Background: the gearbox of a small helicopter hangs between two upright plates with inner faces at y = ±24. This part carries the lower ends of its two shafts and a pair of belt idlers. Datum: mast axis, part's underside; x forward.
- Mast bearing 12 × 24 × 6 at x = 0, layshaft bearing 10 × 22 × 6 at x = 58.5, both with lower faces at z = 0.
- The mast pulls its bearing upward with 250 N in hover; allow 500 N. Gear load is about 400 N sideways at the mast.
- Plate screws M4 at x = −80, −16, 28 and 72, and 4 mm dowels at x = 6 and 50, all at z = 6 on both sides.
- Idler screws M5 at x = −102, y = ±19.4, standing on a face at z = 12.
- Low weight; 100 a year.

Gear centres and bearing seats must hold their places in one piece, so I mill a single 6061-T6 block, 190 × 48 × 12 mm. It fills the gap between the plates and ties them together.

Both bearings are pressed in from below against a shoulder. The mast pulls upward, so its load goes into 6 mm of solid metal and not into the press fit. The shoulders are 1.5 mm wide and leave the inner rings free. The bearing seats are cut in the same clamping, which fixes the 58.5 mm between the shafts.

The M4 threads are 10.5 mm deep from each side, and the dowel holes 8 mm deep with a press fit. They follow in a jig. Two windows, from x = −72 to −24 and from 18 to 42, take out weight where no bearing sits. The rear one ends between two screw positions, and the front one is narrow enough to stay clear of the screw at x = 28.

The model, in build123d:

```python
"""Lower block."""

import math
from build123d import *

SIDES = (-1, 1)  # right, left
PITCH = {2.5: 0.45, 3: 0.5, 4: 0.7, 5: 0.8, 6: 1, 8: 1, 20: 1}  # ISO metric: coarse to M6, fine above
BEARINGS = {"MR126": (6, 12, 4), "MF126": (6, 12, 4), "F686": (6, 13, 5), "688": (8, 16, 5), "6900": (10, 22, 6), "6901": (12, 24, 6), "6805": (25, 37, 7)}
PRESS, LEAD_IN = 0.02, 0.5  # a press fit's interference on the diameter, and the chamfer at a seat's mouth
RING_FIT = 0.01  # a ball bearing's interference on the diameter: N7, k5
SEAT = {name: round(outside - RING_FIT, 2) for name, (_, outside, _) in BEARINGS.items()}
UPPER_IN = 24
MODULE = 1.5
GEAR_TEETH = 61
PINION_TEETH = 17
LAY_X = MODULE * (GEAR_TEETH + PINION_TEETH) / 2
BLOCK_T = 12
LOWER_X = (-112, 78)
LOWER_SCREWS = (-80, -16, 28, 72)
DOWEL_D, DOWEL_L, DOWEL_X = 4, 10, (6, 50)  # they line the block up on the two plates
TAIL_PITCH = 3
TAIL_TEETH = 22
IDLER_X, IDLER_D = -102, 16
TAIL_BELT_OUT = 0.9
IDLER_Y = TAIL_TEETH * TAIL_PITCH / math.tau + TAIL_BELT_OUT + IDLER_D / 2
LOW = (Align.CENTER, Align.CENTER, Align.MIN)


def outline(points, plane=Plane.XY):
    """A face through corners (u, v), or (u, v, radius) where a corner is rounded."""
    spots, runs = [Vector(p[0], p[1]) for p in points], []
    for k, p in enumerate(points):
        here, radius = spots[k], p[2] if len(p) > 2 else 0
        back, ahead = (spots[k - 1] - here).normalized(), (spots[(k + 1) % len(spots)] - here).normalized()
        half = math.radians(back.get_angle(ahead)) / 2
        leg = radius / math.tan(half)
        runs.append([here + back * leg, here + (back + ahead).normalized() * (radius / math.sin(half) - radius), here + ahead * leg] if radius else [here])
    edges = []
    for run, following in zip(runs, runs[1:] + runs[:1]):
        if len(run) == 3:
            edges.append(Edge.make_three_point_arc(*run))
        if (run[-1] - following[0]).length > 1e-6:
            edges.append(Edge.make_line(run[-1], following[0]))
    face = Face(Wire(edges))
    return plane * (face if face.normal_at().Z > 0 else -face)


def boss(start, way, d, length, mode=Mode.ADD):
    with Locations(Plane(start, z_dir=way).location):
        Cylinder(d / 2, length, align=LOW, mode=mode)


def bore(start, way, d, depth):
    boss(start, way, d, depth, Mode.SUBTRACT)


def led_in(start, way, d, depth, chamfer=LEAD_IN):
    """A bore with a lead-in chamfer at its mouth."""
    bore(start, way, d, depth)
    with Locations(at(start, way)):
        Cone(d / 2 + chamfer, d / 2, chamfer, align=LOW, mode=Mode.SUBTRACT)


def tapped(start, way, d, depth):
    """A blind thread, with the tap drill's hole running on beyond it."""
    bore(start, way, d, depth)
    bore(start, way, d - PITCH[d], depth + 2.5 * PITCH[d])


def slab(x, y, z, mode=Mode.ADD):
    """A box between two values on each axis."""
    with Locations((sum(x) / 2, sum(y) / 2, sum(z) / 2)):
        Box(abs(x[1] - x[0]), abs(y[1] - y[0]), abs(z[1] - z[0]), mode=mode)


def at(point, way=(0, 0, 1), x=None):
    """The place of a piece whose z axis points that way."""
    return Plane(point, x_dir=x or ((0, 1, 0) if abs(Vector(way).normalized().X) > 0.999 else tuple(Vector(1, 0, 0) - Vector(way).normalized() * Vector(way).normalized().X)), z_dir=way).location


with BuildPart() as block:
    slab(LOWER_X, (-UPPER_IN, UPPER_IN), (0, BLOCK_T))
    for rear, front, half in ((-72, -24, 16), (18, 42, 9)):
        extrude(outline([(rear, -half, 6), (front, -half, 6), (front, half, 6), (rear, half, 6)]), amount=BLOCK_T, mode=Mode.SUBTRACT)
    for x, name in ((0, "6901"), (LAY_X, "6900")):
        led_in((x, 0, 0), (0, 0, 1), SEAT[name], BEARINGS[name][2])
        bore((x, 0, 0), (0, 0, 1), BEARINGS[name][1] - 3, BLOCK_T)
    for s in SIDES:
        bore((IDLER_X, s * IDLER_Y, 0), (0, 0, 1), 5, BLOCK_T)
        for x in LOWER_SCREWS:
            tapped((x, s * UPPER_IN, BLOCK_T / 2), (0, -s, 0), 4, 10.5)
        for x in DOWEL_X:
            bore((x, s * UPPER_IN, BLOCK_T / 2), (0, -s, 0), DOWEL_D - PRESS, DOWEL_L - 2)

result = block.part
```
